- Holds a porous filter cup on the air inlet of a vacuum chamber, so that returning air comes in clean.
- Screws by hand into a G1/4 port, tapped 11.1 mm deep, in the end of a 19 mm hexagon. Datum: that end face, distances outward.
- Filter cup: 14 mm outside, 9 mm inside, 26 mm long, open end toward the port. Air enters through its side.
- A cap, 14.5 mm across, closes the outer end, flush at 35 mm. It has two opposite catches, 4.9 mm wide and reaching 7.8 mm radius, whose holding faces lie at 32 mm.
- Air passage to the port at least 7 mm.
- Room air, handling, 5 to 50 °C.
- 3,000 a year.

Thread, windows and snap openings come out of one mould, so the cage is injection moulded. Acetal is tough, slides well in a brass thread and holds a snap.

A shoulder 17.5 mm across seats on the port's face, with 9 mm of thread beyond it. Through the thread an 8 mm bore, slightly tapered for its core, leads the air in.

The filter cup stands on a floor 2 mm outside the port's face. The room round it is 14.2 mm wide, opening to 14.8 mm at the mouth so that the core pulls out. Walls are 1.35 to 1.65 mm.

Twelve windows, 4 × 11 mm, let air reach the cup's side. They are not set radially: six open to each side along one direction, with 1° of draft, so the two mould halves form them without extra slides. Two openings, 5.5 × 2.5 mm, take the cap's catches and end at about 32 mm, level with their holding faces.

The part in build123d (millimetres):

```python
"""Filter cage."""

from build123d import *

PIPE_D = 13.16
PIPE_IN = 9
BORE = 8  # air passage
CAGE_D, CAGE_L, CAGE_BORE, CAGE_FLOOR, CAGE_DRAFT = 17.5, 35, 14.2, 2, 0.3
WINDOW_W, WINDOW_L, WINDOW_STEP, WINDOW_ZS = 4, 11, 7.5, (9, 22)
CATCH_Z = 32
CATCH_W = 5.5
CATCH_H = 2.5


def half_section(points, plane=Plane.XZ):
    """Closed outline of (radius, place along the axis), ready to revolve."""
    with BuildSketch(plane) as sketch:
        Polygon(*points, align=None)
    return sketch.sketch.faces()


CAGE_OUTLINE = [(PIPE_D / 2, -PIPE_IN), (PIPE_D / 2, 0), (CAGE_D / 2, 0), (CAGE_D / 2, CAGE_L - 0.5), (CAGE_D / 2 - 0.5, CAGE_L)]
CAGE_INSIDE = [(BORE / 2, -PIPE_IN), (BORE / 2 + 0.2, CAGE_FLOOR), (CAGE_BORE / 2, CAGE_FLOOR), (CAGE_BORE / 2 + CAGE_DRAFT, CAGE_L)]

with BuildPart() as cage:
    revolve(half_section(CAGE_OUTLINE + CAGE_INSIDE[::-1]))
    for side in (Plane.XZ, Plane.XZ.rotated((0, 0, 180))):  # six windows round, all open along y
        with BuildSketch(side.offset(2)):
            for z in WINDOW_ZS:
                with Locations((0, z)), GridLocations(WINDOW_STEP, 0, 3, 1):
                    RectangleRounded(WINDOW_W, WINDOW_L, 0.8)
            with Locations((0, CATCH_Z - CATCH_H / 2)):
                Rectangle(CATCH_W, CATCH_H)
        extrude(amount=CAGE_D / 2, taper=-1, mode=Mode.SUBTRACT)

result = cage.part
```
